In the cap of a fuse holder, this part carries the fuse out by its ferrule (6.35 mm diameter, 6.35 long), takes 16 A from it, and locks the cap. With the fuse's front end as datum, a fixed metal tube of 8.3 mm bore and 0.4 wall surrounds it, with two opposite entry gaps 44 degrees wide and seats whose edges stand 7.1 mm behind the datum; outside the tube there is room to a 10.7 mm diameter. The plastic knob grips it in a 7.6 mm bore that ends 2.7 mm behind the datum. Across a band 6 mm wide, this bore is opened to 8.3 mm for the corners beside the legs; a ledge 0.7 mm behind the datum seats the wings, and its 3.15 mm slot keys the legs. A 1.5 mm post from the front is melted to a head 0.6 mm high, which must not touch the fuse. The worst load is 115 N from the fuse towards the knob, shared by the two seats; 500,000 a year.

This needs springy fingers and stiff hooks in one conductor. A drawn cup would need its slits pierced afterwards, so I stamp a U from 0.5 mm half-hard C260 brass, curl it, and tin it.

Each leg is 3 mm wide, lies 0.05 off the ferrule, and ends in a 2.4 mm lug bent outwards. At 57 N and a lever of about 0.65 mm, bending gives 300 MPa and tension 38: right at yield's lower end, so it must be tested. The leg narrows to the lug only in the bend, where it still has to clear the tube.

Wings curl from the legs into a 7.7 mm tube for the knob's bore. Beyond a 0.4 mm slit, each leg has one long finger, drawn 0.12 mm into the ferrule's outline. Lips flared by 15 degrees lead the fuse in; a wider flare could rub the tube once the fuse spreads the fingers. The floor has a 0.7 mm dish that sinks the post's head.

The part in CadQuery (millimetres):

```python
"""Sleeve. A U of strip. Each leg has a lug at its tip, two wings that curl into a tube, and a long finger that grips the fuse. z = 0 is under the floor."""

from math import acos, atan2, copysign, cos, degrees, hypot, radians, sin, sqrt
import cadquery as cq

FUSE_D = 6.35
SLOT_PLAY = 0.1
POST_D = 1.5
SLEEVE_D, SLEEVE_L, SLEEVE_T, SLEEVE_BEND, FINGER_L, SLIT = 7.7, 8.1, 0.5, 0.4, 2.4, 0.4
LUG_W, LUG_REACH = 2.4, 4.95  # the lug's bend runs out in the seat's tumbled edge, so that its flat lies on the seat
LEG_W, SHOULDER_AT = 3, 55  # the leg bears the fuse's push towards the knob; it narrows to the lug so many degrees round the bend
FLOOR_W, DISH_D, DISH_H = 4.6, 2.6, 0.7  # the fuse bears on the floor, round a dish for the knob's staked head
LEG_PLAY, WING_Z, WING_END = 0.05, 1.2, 88  # between leg and ferrule; foot of the wings; degrees that they reach
FINGER_END, GRIP = 133, 0.12  # degrees that a finger reaches; how far it is drawn into the ferrule
PAD_W, LIP_ROOT, LIP_L, LIP_ANGLE = 1.3, 0.2, 0.6, 15  # the flat end of a finger, and its flared lip, which clears the tube when a fuse spreads it
WING_R = SLEEVE_D / 2 - SLEEVE_T
LEG_X = FUSE_D / 2 + LEG_PLAY
SHOULDER = (LEG_W - LUG_W) / 2
FINGER_Z = SLEEVE_L - SLEEVE_BEND - 2 * SLEEVE_T - FINGER_L
PAD_R = FUSE_D / 2 - GRIP


def strip(workplane, x, y, t, runs):
    """The section of a strip that sets out along +y, with its thickness on the right. A run is a straight (length, 0) or an arc (radius, angle)."""
    turn = 0
    path = [(x, y, turn)]  # the start, then the middle and the end of each run
    for size, angle in runs:
        if angle:
            r = copysign(size, angle)
            cx, cy = x - r * cos(turn), y - r * sin(turn)
            for a in (turn + radians(angle) / 2, turn + radians(angle)):
                path.append((cx + r * cos(a), cy + r * sin(a), a))
        else:
            for s in (size / 2, size):
                path.append((x - s * sin(turn), y + s * cos(turn), turn))
        x, y, turn = path[-1]
    near = [(px, py) for px, py, _ in path]
    far = [(px + t * cos(a), py + t * sin(a)) for px, py, a in path]

    section = workplane.moveTo(*near[0])
    for i, (_, angle) in enumerate(runs):
        middle, end = near[2 * i + 1], near[2 * i + 2]
        section = section.threePointArc(middle, end) if angle else section.lineTo(*end)
    section = section.lineTo(*far[-1])
    for i, (_, angle) in reversed(list(enumerate(runs))):
        middle, end = far[2 * i + 1], far[2 * i]
        section = section.threePointArc(middle, end) if angle else section.lineTo(*end)
    return section.close()


def arm_corner(flat_x, flat_w, bend_r, radius):
    """The corner's angle and the short straight that lead from a flat into a circle about z."""
    centre = hypot(flat_x - bend_r, flat_w / 2)
    return degrees(atan2(flat_w / 2, flat_x - bend_r) + acos((radius - bend_r) / centre)), sqrt(centre**2 - (radius - bend_r) ** 2)


def curled_arm(workplane, t, flat_x, flat_w, bend_r, radius, end, pinch=0, pad=0):
    """The section of a strip with half a flat on +x and an arm, curled to the angle end at radius - pinch, which may run on straight."""
    corner, straight = arm_corner(flat_x, flat_w, bend_r, radius)
    runs = [(flat_w / 2, 0), (bend_r, corner), (straight, 0), (radius - pinch, end - corner)]
    if pad:
        runs.append((pad, 0))
    return strip(workplane, flat_x, 0, t, runs)


def finger_curl():
    """How much tighter than the wings a finger curls to bring its pad to PAD_R, and how far short of the point of contact the pad begins."""
    wrap = radians(FINGER_END - arm_corner(LEG_X, LEG_W, SLEEVE_BEND, WING_R)[0])
    pinch = (WING_R - PAD_R) / (1 - cos(wrap))
    return pinch, pinch * sin(wrap)


outer, tight, wide, (pinch, short) = LEG_X + SLEEVE_T, SLEEVE_BEND, SLEEVE_BEND + SLEEVE_T, finger_curl()

leg = (
    cq.Workplane("XZ")
    .polyline([(0, 0), (outer, 0), (outer, SLEEVE_L - SLEEVE_T), (LUG_REACH, SLEEVE_L - SLEEVE_T), (LUG_REACH, SLEEVE_L),
               (LEG_X, SLEEVE_L), (LEG_X, SLEEVE_T), (0, SLEEVE_T)])
    .close()
    .extrude(LEG_W / 2, both=True)
)
for x, z, r in ((LEG_X, SLEEVE_T, tight), (outer, 0, wide), (outer, SLEEVE_L - SLEEVE_T, tight), (LEG_X, SLEEVE_L, wide)):
    leg = leg.edges(cq.selectors.NearestToPointSelector((x, 0, z))).fillet(r)

shoulder = (  # the shoulders stay inside the tube's bore
    cq.Workplane("XY", origin=(outer + tight, 0, SLEEVE_L - wide))
    .transformed(rotate=(0, SHOULDER_AT - 90, 0))
    .polyline([(-SHOULDER / 2, LEG_W / 2), (SHOULDER / 2, LUG_W / 2), (LUG_REACH, LUG_W / 2), (LUG_REACH, LEG_W / 2)])
    .close()
    .extrude(LUG_REACH, both=True)
)
leg = leg.cut(shoulder).cut(shoulder.mirror("XZ"))

wing = curled_arm(
    cq.Workplane("XY", origin=(0, 0, WING_Z)), SLEEVE_T, LEG_X, LEG_W, SLEEVE_BEND, WING_R, WING_END
).extrude(FINGER_Z - SLIT - WING_Z)

finger = curled_arm(
    cq.Workplane("XY", origin=(0, 0, FINGER_Z)), SLEEVE_T, LEG_X, LEG_W, SLEEVE_BEND, WING_R, FINGER_END, pinch, PAD_W
).extrude(FINGER_L)

lip = (  # the lip leads the ferrule in
    strip(cq.Workplane("XZ", origin=(0, -short, 0)), PAD_R, FINGER_Z + FINGER_L, SLEEVE_T,
          [(LIP_ROOT, 0), (wide, -LIP_ANGLE), (LIP_L, 0)])
    .extrude(-PAD_W)
    .rotate((0, 0, 0), (0, 0, 1), FINGER_END)
)

side = leg.union(wing).union(wing.mirror("XZ")).union(finger).union(lip).mirror("XZ")

floor = (
    cq.Workplane("XY")
    .box(FLOOR_W, FLOOR_W, SLEEVE_T, centered=(True, True, False))
    .edges("|Z")
    .chamfer((FLOOR_W - LEG_W) / 2)
)
dish = cq.Workplane(obj=cq.Solid.makeCone(DISH_D / 2, DISH_D / 2 + DISH_H, DISH_H, pnt=cq.Vector(0, 0, -DISH_H)))
post_hole = (
    cq.Workplane("XY", origin=(0, 0, -2 * DISH_H))
    .circle((POST_D + SLOT_PLAY) / 2)
    .extrude(SLEEVE_L)
)

sleeve = (
    side.union(side.rotate((0, 0, 0), (0, 0, 1), 180))
    .union(floor)
    .union(dish)
    .cut(dish.translate((0, 0, SLEEVE_T)))
    .cut(post_hole)
)

result = sleeve
```
